A sprung drive wheel on a restaurant robot hangs on a forked steel bracket that swings 5.5 degrees each way about this pin. The fork is 58 mm across its outer faces, with 5 mm cheeks and 10 mm holes. Between the cheeks sits a block with two flanged bronze bushes of 10 mm bore, 47 mm over the flanges. The pin goes in from the outside and must come out again with hand tools. Either end sees up to 230 N across the axis, 10 mm from cheek to bush centre. It lies 25 mm above a floor that is mopped daily. We need 200 a year.

The pin has to carry 230 N, let the bracket swing and survive mop water, so I turn it from stainless 303, which cuts freely and needs no plating. The shank is 9.96 mm, a running fit in the 10 mm bushes. Bending is 230 x 10 = 2,300 N mm on a modulus of 97 mm3, about 24 MPa.

A 14 mm head, 3 mm thick, stops it against the outer cheek. At the other end a groove 8 mm in diameter and 1.05 wide takes a standard 1 mm clip, which a screwdriver removes. The groove starts 58.5 mm from the head, so the 58 mm fork keeps 0.5 mm of end play and is never pinched. Beyond it the pin runs on to 62.5 mm, with a 0.8 mm chamfer that finds the bushes.

The model, in FreeCAD:

```python
"""Pivot pin."""

import FreeCAD as App
import Part
from FreeCAD import Vector

GEARHEAD_X = 155
SWING_T = 5
PIVOT_D = 10
PIVOT_BLOCK = (45, 25)
BUSH = (12, 12, 18, 1)
PIVOT_PLAY = 0.5


def turned(*profile):
    """A solid of revolution about z from its corners: diameter, z."""
    points = [Vector(d / 2, 0, z) for d, z in profile]
    face = Part.Face(Part.makePolygon(points + points[:1]))
    return face.revolve(Vector(0, 0, 0), Vector(0, 0, 1), 360)


def sleeve(bore, outside, length):
    """A plain ring on z = 0."""
    return turned((bore, 0), (outside, 0), (outside, length), (bore, length))


SWING_X = GEARHEAD_X + SWING_T  # the outer face of the swing bracket's side plate
PIVOT_X = SWING_X + PIVOT_PLAY + BUSH[3] + PIVOT_BLOCK[0] / 2
FORK_W = 2 * (PIVOT_X - GEARHEAD_X)
PIN_GRIP = FORK_W + PIVOT_PLAY
PIN_D, PIN_GROOVE = PIVOT_D - 0.04, (8, 1.05)  # for a clip DIN 6799 8
PIN_PROFILE = [(PIN_D - 1.6, -PIN_GRIP - 4), (PIN_D, -PIN_GRIP - 3.2), (PIN_D, 0), (14, 0), (14, 2.5), (13, 3)]

blank = turned((0, PIN_PROFILE[0][1]), *PIN_PROFILE, (0, PIN_PROFILE[-1][1]))
groove = sleeve(PIN_GROOVE[0], 12, PIN_GROOVE[1])
groove.translate(Vector(0, 0, -PIN_GRIP - PIN_GROOVE[1]))

result = blank.cut(groove)
Part.show(result)
```
